The rear shell of a robot's head is held by four supports that reach back from the frame behind the screen. Each robot needs four, which makes 400 a year.

- Distance between the frame's rear face and the inside of the shell: 170 mm.
- Frame: 2 mm aluminium with 4.5 mm holes. Shell: 3 mm plastic with 4.5 mm holes, screwed from outside.
- The shell touches nothing else, and its front edge keeps a 0.3 mm seam.
- A sideways push of 60 N on the shell is shared by the four.
- Service staff take the shell off often, with one hand on it.

A plain bar with a thread in each end does this, so the choice is the section. Hexagon bar can be held with a spanner while the frame's screw is turned. Once the shell is on, no spanner reaches the bar, and a tight shell screw could turn it loose from the frame. So the frame's screw gets medium threadlocker and is tightened first; the shell's screws go in dry and less tight. It is sawn a little long, faced square in a lathe to 170 ± 0.1 mm and tapped M4, 10 mm deep, at both ends. A bare saw cut could use up the 0.3 mm seam, and an end 0.1 mm out of square across its 8 mm would set the far end 2 mm off its hole.

At 8 mm across flats there is 2 mm of metal round the thread. The push gives 15 N to each support. If the soft shell lends no stiffness, that is 15 × 170 = 2.6 N m at the frame, about 48 MPa in the hexagon; 6061-T6 bears about 240.

The end would then move sideways by some 1.5 mm, so a hard push can make a small step at the seam for a moment. It springs back.

The model, in OpenSCAD:

```openscad
// Head pillar.

$fn = 96;

WALL = 3;  // formed ABS shells
HEAD_BACK_Y = 85;
SHEET_T = 2;  // bent aluminium brackets
FRAME_Y = -90;
PILLAR_AF = 8;
PITCH = 0.7;  // ISO coarse thread, M4
eps = 0.01;

// Hole down from z = 0, open at the top.
module bore(diameter, depth) {
    translate([0, 0, -depth])
        cylinder(d = diameter, h = depth + eps);
}

// Blind thread, with its core hole three pitches deeper.
module tapped(size, pitch, depth) {
    bore(size, depth);
    bore(size - pitch, depth + 3 * pitch);
}

module hexagon_bar(across, length) {
    cylinder(r = across / 2 / cos(30), h = length, $fn = 6);
}

PILLAR_L = HEAD_BACK_Y - WALL - FRAME_Y - SHEET_T;

difference() {
    hexagon_bar(PILLAR_AF, PILLAR_L);
    translate([0, 0, PILLAR_L])
        tapped(4, PITCH, 10);
    rotate([180, 0, 0])
        tapped(4, PITCH, 10);
}
```
